Four of these spindles carry the rotors of each drone, so plan for 200,000 a year.

Take z = 0 at the motor's axis, with the rotor above. Two oiled bronze bushes with a 1.2 mm bore hold the spindle, from z = -4.0 to -2.8 and from 1.7 to 2.9. Between them sits a plastic gear with a 1.19 mm bore, from z = -2.8 to 1.54, which must not slip at 3.3 mN m.

Above the bushes comes a plastic hub. Its 1.2 mm bore has a flat 0.485 mm from the axis, starting at z = 3.35. The hub must be driven, sit at the right height and stay on against 0.2 N of lift. A pointed 1 mm screw comes in square to that flat at z = 4.2. A cap closes the hub at z = 6.5 and must not be touched; nor may the end stand out below z = -4.

Speed: up to 15,500 rpm, outdoors in dry weather.

At this number I don't want to turn each one from bar. Stainless wire is cut, pressed to shape and knurled, and only the faces that matter are ground.

The journals are 1.17 mm, which gives 0.03 mm of play in the bushes. The spindle runs from z = -3.9 to 6.2, so it stays inside the lower bush and 0.3 mm under the cap. Both ends are chamfered for threading through the parts.

The gear's grip comes from a knurl of 1.25 mm, 3 mm long, which bites into the 1.19 mm bore.

For the hub, a flat 0.47 mm from the axis starts at z = 3.35. It drives the hub, and the shoulder under it sets the height. A notch in the flat, down to 0.15 mm from the axis, takes the screw's point. Its upper edge is at z = 4.48, just over the cone of the point, so lift can't draw the hub off.

The part in CadQuery (millimetres):

```python
"""Rotor shaft."""

import cadquery as cq

HOUSING_LOW = 4
SHAFT_D, SHAFT_PLAY, KNURL_D, KNURL_Z, FLAT_Y, FLAT_Z = 1.2, 0.03, 1.25, (-2.1, 0.9), 0.47, 3.35
NOTCH_Y, NOTCH_Z = 0.15, (3.68, 4.48)  # the lock screw's point bears in this notch of the flat
HUB_PLATE_Z = 4.8
HUB_T = 0.7
BLADE_T = 0.8
BLADE_PLAY = 0.1
BLADE_Z = HUB_PLATE_Z + HUB_T + BLADE_PLAY + BLADE_T / 2
CAP_Z = BLADE_Z + BLADE_T / 2 + BLADE_PLAY


def shaft_profile(journal_d):
    low, high, r = 0.1 - HOUSING_LOW, CAP_Z - 0.3, journal_d / 2
    return [(0, low), (r - 0.12, low), (r, low + 0.2), (r, KNURL_Z[0] - 0.1), (KNURL_D / 2, KNURL_Z[0]), (KNURL_D / 2, KNURL_Z[1]), (r, KNURL_Z[1] + 0.1),
            (r, high - 0.2), (r - 0.12, high), (0, high)]


shaft = cq.Workplane("XZ").polyline(shaft_profile(SHAFT_D - SHAFT_PLAY)).close().revolve(360, (0, 0), (0, 1))

# The flat drives the hub and its shoulder seats it; the notch keeps it on
for y, (low, high) in ((FLAT_Y, (FLAT_Z, CAP_Z)), (NOTCH_Y, NOTCH_Z)):
    shaft = shaft.cut(
        cq.Workplane("XY", origin=(0, y, low)).box(SHAFT_D, SHAFT_D, high - low, centered=(True, False, False))
    )

result = shaft
```
